- Closes the top of a four-pole contact carrier. It backs the contact springs, and travels 6 mm down and up with the carrier.
- Datum: the carrier's top, at its centre; x across the poles, z up, in mm.
- Carrier: 7 wide, with 2.4 screw holes at x = ±32.
- Springs: at x = ±8 and ±24, 5.1 inside, reaching down 11 to the moving contacts. Each pushes with 10.6 N when closed. The contacts then rise 1.5 toward the retainer, and must be stopped at 2.5.
- It runs in a slot at least 71.7 x 7.6, which also cuts through the partitions at x = 0 and ±16. Neighbouring poles have 400 V between them, so the slot must be closed there above the carrier.
- Cover: underside at z = 8 when open, with slots 2.4 x 7.5 at x = 0 and ±16, in collars that end at z = 15.5. The contactor's position must show there, out of a hand's reach.
- Arcs nearby; 40 °C. 6,000 a year.

Four springs push up on a strip that is held only at its ends, and the same strip has to insulate between poles. Moulded PA6-GF30 does both, and in V0 grade it stands beside arcs.

The strip is 71.4 x 7.3 x 2.5 mm, with about 0.15 free each side in its slot. Alone it would bow some 2.6 mm under 4 x 10.6 N, taking 6 GPa for the plastic, and the middle contacts would lose force. A spine 2.2 thick and 5 high cuts that to about 0.2 mm, at 13 MPa. It stays 0.5 mm under the cover.

Pegs 4.2 mm thick centre the springs. They are 8.5 long, so their ends stop a contact after 2.5 mm.

Three blades, 2.2 x 7.3, stand over the partitions and fill the slot there. They run up through the cover and double as position flags. Open, their tips lie 0.5 mm below the collars' rims; closed, they are 6 mm lower and still 1 mm inside the cover.

The part in build123d (millimetres):

```python
"""Retainer."""

from math import copysign
from build123d import *

DRAFT = 0.5
WALL = 2.5
POLE = 16
STROKE = 6
WIPE = 1.5
CORE_Z = 4.5
FIXED_YOKE = 8
FIXED_LEGS = 15
MOVING_YOKE = 10
MOVING_LEGS = 20
BOBBIN_Z = CORE_Z + FIXED_YOKE
POLE_Z = BOBBIN_Z + FIXED_LEGS
DECK = POLE_Z + STROKE + MOVING_LEGS + MOVING_YOKE
CONTACT_T = 2.5
BRIDGE_T = 2
TIP_T = 1.25
CONTACT_TOP = DECK + WALL + CONTACT_T
BRIDGE_Z = CONTACT_TOP + 2 * TIP_T + STROKE - WIPE
CONTACT_SPRING = dict(wire=0.7, outer=6.5, active_coils=4, free_length=13, fitted_length=11)  # 11 N a pole when closed
RETAINER_Z, LIFT = BRIDGE_Z + BRIDGE_T + CONTACT_SPRING["fitted_length"], 2.5
BAR = 7
CHAMBER = 33
BARRIER, BARRIERS = (2.2, BAR + 0.3), GridLocations(POLE, 0, 3, 1).locations
RETAINER_SCREWS = GridLocations(4 * POLE, 0, 2, 1).locations
ON = (Align.CENTER, Align.CENTER, Align.MIN)


def drafted(amount, angle=DRAFT, mode=Mode.ADD):
    """Extrudes the sketch along z, and drafts its sides from the sketch's plane."""
    prisms = extrude(amount=amount, dir=(0, 0, 1), mode=Mode.PRIVATE)
    box = prisms.bounding_box()
    neutral = Plane.XY.offset(box.min.Z if amount > 0 else box.max.Z)
    add([prism.draft(prism.faces().filter_by(Axis.Z, reverse=True), neutral, copysign(angle, amount)) for prism in prisms.solids()], mode=mode)


headroom = DECK + CHAMBER - RETAINER_Z - WALL
with BuildPart() as retainer:
    Box(4 * POLE + BAR + 0.4, BARRIER[1], WALL, align=ON)
    with BuildSketch(), GridLocations(POLE, 0, 4, 1):  # spring spigots
        Circle(2.1)
    drafted(LIFT - CONTACT_SPRING["fitted_length"], 1)
    with BuildSketch(Plane.XY.offset(WALL)):  # spine
        Rectangle(4 * POLE - BAR, 2.2)
    drafted(headroom - 0.5)
    with BuildSketch(Plane.XY.offset(WALL)), Locations(BARRIERS):  # close the partitions, run in the cover and show the position
        Rectangle(*BARRIER)
    drafted(headroom + STROKE + 1)
    with Locations(RETAINER_SCREWS):
        Hole(3.2 / 2)

result = retainer.part
```
